A spraying hexacopter lands on two skids, on grass or stubble. Please design the skid.

Its axis lies 25 mm above the ground. From mid-length, a foot fitting sits at 327 on either side: 36 mm long, bored 35.5, with an M5 bolt passing through fitting and skid horizontally, square to the skid. Fittings and rubber ground pads slide on from the ends. The pads are centred at 390.

In a 3 g landing with full tanks each pad pushes up with 1.16 kN. Crews lift and drag the aircraft by the skids with bare hands, and the surface gets wet and sprayed. Quantity: 120 a year.

Everything slides on from the ends, so the skid is a straight, plain tube: 35 mm outside to suit the fittings, in 6061-T6.

The landing load acts 63 mm outboard of the bolt, which gives 1.16 kN × 63 mm = 73 N m. A 2 mm wall has a section modulus of 1.6 cm³, so the tube works at 45 MPa. The 5.5 mm bolt holes go through horizontally, at mid-height, where vertical bending hardly stresses the metal.

The skid is 1,000 mm long, so its ends run on well past the pads. It weighs about 0.56 kg.

Hands meet the open ends, so both are faced and chamfered 0.3 mm inside and out. The two cross holes are drilled in a jig, which keeps them 654 mm apart and parallel; otherwise the feet would stand twisted. Powder coating protects the tube from spray and wet grass.

The part in build123d (millimetres):

```python
"""Skid, drawn on end: its axis is Z, mid-length is z = 0, and the level bolts run along Y."""

from collections import namedtuple
from build123d import *

EDGE_BREAK = 0.3  # on cut edges that a hand meets
LEG_X = 327
LEG_D = 35
TUBE_WALL = 2
SKID_L = 1000
Y = Vector(0, 1, 0)
Z = Vector(0, 0, 1)
BOTH = (1, -1)
PITCH = {2.5: 0.45, 3: 0.5, 4: 0.7, 5: 0.8, 6: 1, 8: 1.25, 10: 1}
Drilling = namedtuple("Drilling", "d at along depth kind")  # kind: drill, ream or tap, through or "blind"


def hole(d, at, along, depth, kind="drill"):
    return Drilling(d, Vector(at), Vector(along), depth, kind)


def toward(at, along):
    return Location(Plane(Vector(at), z_dir=Vector(along)))


def boss(d, at, along, length, mode=Mode.ADD):
    with Locations(toward(at, along)):
        Cylinder(d / 2, length, align=(Align.CENTER, Align.CENTER, Align.MIN), mode=mode)


def bore(d, at, along, length):
    boss(d, at, along, length, Mode.SUBTRACT)


def turned(points, mode=Mode.ADD):
    """Revolves a section of (radius, z) about Z."""
    revolve(Face(Wire.make_polygon([(r, 0, z) for r, z in points])), Axis.Z, mode=mode)


def pilot_depth(h):
    return h.depth + 2.5 * PITCH[h.d]


def drill_tip(h):
    with BuildPart() as drill:
        turned([(0, -1), (h.d / 2, -1), (h.d / 2, h.depth), (0, h.depth + 0.3 * h.d)])
    return toward(h.at, h.along) * drill.part


def drilled(holes):
    for h in holes:
        if h.kind == "blind drill":
            add(drill_tip(h), mode=Mode.SUBTRACT)
        else:
            bore(h.d, h.at, h.along, h.depth)
        if h.kind == "blind tap":
            bore(h.d - PITCH[h.d], h.at, h.along, pilot_depth(h))


def tube(d, inside, length, holes=(), start=0):
    with BuildPart() as piece:
        boss(d, (0, 0, start), Z, length)
        if inside:
            bore(inside, (0, 0, start), Z, length)
        drilled(holes)
    return piece.part


SKID_HOLES = [hole(5.5, (0, LEG_D / 2, s * LEG_X), -Y, LEG_D) for s in BOTH]
d = LEG_D
wall = TUBE_WALL
length = SKID_L
holes = SKID_HOLES
start = -SKID_L / 2

with BuildPart() as piece:
    add(tube(d, d - 2 * wall, length, start=start))
    chamfer(piece.edges().filter_by(GeomType.CIRCLE), EDGE_BREAK)
    drilled(holes)

result = piece.part
```
